A child opens this door by thumb, without tools, to change the 13 g cell in the belly of a 65 g toy quadcopter, and the aircraft also rests its tail on it. Measured with x aft, y sideways and z up from the floor, the belly's underside is at z = 7 mm with 0.8 mm rails round an opening 28 mm wide from x = -12.4 to 26, behind which the full width of about 33 mm is free back to x = 34.7; the side rails are notched from x = 8.3 to 13.3 out to y = ±15.6, the rear wall's inner face is at x = 34 with its edge at z = 7.95, ledges 1.1 mm thick reach in from both sides to y = ±11.2 and come down to z = 7.95 at x = 2.2 and 17.5 and to z = 8.75 at x = -11.4, and the cell (32 x 20 x 9 mm, warm in use) lies on z = 7.9 from x = -13.8. The other two feet stand at x = -1, drops come from 850 mm, and we need 100,000 doors a year.

Opening without tools suggests a slide with a click, moulded in PP, which bends at the click again and again without cracking.

The plate is 0.9 mm thick with 0.15 mm of play at its sides. Four lugs reach 1.3 mm over the side rails and two tongues 1.5 mm over the front one, so the cell's weight in a drop bears on the rails and not on the click. Slid 5.1 mm aft, the front lugs stand in the notches, the rear ones are past the rails, and the door drops off.

Two detents 0.8 mm high catch inside the rear wall. They slope 45 degrees for shutting and 50 for opening. I expect about 8 N, to be tested.

The tail foot is part of the door, hollow with a 0.9 mm wall, and touches the floor from x = 29.6 to 34.4, as far aft as the belly allows. Grip marks on its front slope take the thumb. Twenty-five 1.3 mm holes lie under the cell, but they bare only about 33 of the 640 mm² of its underside, 5%, so they cool it little; most of the heat that leaves downward has to pass through the plate.

CAD program (CadQuery, mm):

```python
"""Battery door."""

import math
import cadquery as cq

WALL = 0.8
DRAFT = 1
ARCH_Z = 22
BOX_X, BOX_W, BOX_Z, BOX_CORNER = (-15.4, 35), 33.6, 7, 3.2
DOOR_T = 0.9
DOOR_W = 28
DOOR_X = -12.4
DOOR_STEP_X = 26
DOOR_PLAY = 0.15
LUG_X = (3.5, 21.4)
LUG_L = 4.2
LUG_Y = (12.6, 15.3)
DETENT_H = 0.8
TONGUE_Y = (10.6, 13)
VENT_X, VENT_PITCH, VENT_D = 6, (6, 4.1), 1.3
REAR_FOOT = ((21.5, 34.6, 6.4), (29.6, 34.4, 3.3))  # from, to and half width, at the door and on the floor


def tan(degrees):
    return math.tan(math.radians(degrees))


def both(shape):
    """A feature of the right side and its twin on the left."""
    return shape.mirror("XZ", union=True)


def frustum(start, end, z0, z1):
    """A block from the rectangle start (x0, x1, y0, y1) at z0 to the rectangle end at z1."""
    (a, za), (b, zb) = sorted([(start, z0), (end, z1)], key=lambda level: level[1])
    return cq.Workplane("XZ", origin=(a[0], a[3], za)).wedge(
        a[1] - a[0], zb - za, a[3] - a[2],
        b[0] - a[0], a[3] - b[3], b[1] - a[0], a[3] - b[2],
        centered=(False, False, False),
    )


def rib(x0, x1, y0, y1, z0, z1, draft=0.6):
    """A rib or block that has the given size at z0 and narrows toward z1."""
    less, (x0, x1), (y0, y1) = abs(z1 - z0) * tan(draft), sorted((x0, x1)), sorted((y0, y1))
    return frustum((x0, x1, y0, y1), (x0 + less, x1 - less, y0 + less, y1 - less), z0, z1)


DOOR_TOP = BOX_Z + DOOR_T


def box_body(less=0.0, z0=BOX_Z, z1=24):
    """The belly box, less a wall all round, between two heights."""
    less += (ARCH_Z - z1) * tan(DRAFT)
    plan = (
        cq.Sketch()
        .rect(BOX_X[1] - BOX_X[0] - 2 * less, BOX_W - 2 * less)
        .vertices()
        .chamfer(BOX_CORNER - 0.6 * less)
    )
    top = cq.Plane((sum(BOX_X) / 2, 0, z1), (1, 0, 0), (0, 0, -1))
    return cq.Workplane(top).placeSketch(plan).extrude(z1 - z0, taper=DRAFT)


def rear_foot(wall=0.0, drop=0.0):
    (a0, a1, a), (b0, b1, b) = REAR_FOOT
    t, low = (BOX_Z + DOOR_T * (1.2 if wall else 0.5)) / BOX_Z, wall / BOX_Z

    def level(k):
        half = b + (a - b) * k - 1.1 * wall
        return (b0 + (a0 - b0) * k + 1.5 * wall, b1 + (a1 - b1) * k - wall, -half, half)

    return frustum(level(low), level(t), wall - drop, t * BOX_Z - drop)


door = (
    box_body(0, BOX_Z, DOOR_TOP)
    .cut(cq.Workplane("XY", origin=(DOOR_STEP_X + DOOR_PLAY - 30, 0, BOX_Z)).box(60, 40, 4))
    .union(rib(DOOR_X + DOOR_PLAY, DOOR_STEP_X + 1, DOOR_PLAY - DOOR_W / 2, DOOR_W / 2 - DOOR_PLAY, DOOR_TOP, BOX_Z))
    .union(rear_foot())
)

# thumb grip on the foot's slope
grip = (
    cq.Workplane("XY")
    .pushPoints([(23.4, 0), (24.8, 0)])
    .rect(0.7, 5)
    .extrude(BOX_Z)
    .union(cq.Workplane("XY").polyline([(26, -2), (28.4, 0), (26, 2)]).close().extrude(BOX_Z))
)
door = door.union(grip.intersect(rear_foot(drop=0.4))).cut(rear_foot(DOOR_T))

# lugs and tongues
for x in LUG_X:
    door = door.union(both(rib(x, x + LUG_L, *LUG_Y, DOOR_TOP, DOOR_TOP + WALL)))
door = door.union(both(rib(DOOR_X - 1.5, DOOR_X + 1.6, *TONGUE_Y, DOOR_TOP, DOOR_TOP + WALL)))

catch = BOX_X[1] - WALL - 0.3
# Detents just inside the box's rear wall, 45 degrees to shut and 50 to open. The door's end springs between lugs and ledges: about 8 N
crest = (catch - 1.4, catch - DETENT_H / tan(50))
door = door.union(
    both(frustum((crest[0] - DETENT_H, catch, 8.4, 11.6), (*crest, 8.6, 11.4), DOOR_TOP, DOOR_TOP + DETENT_H))
)

vents = (
    cq.Workplane("XY", origin=(VENT_X, 0, DOOR_TOP))
    .rarray(*VENT_PITCH, 5, 5)
    .circle(VENT_D / 2)
    .extrude(-(DOOR_T + 0.1))
)
result = door.cut(vents)
```
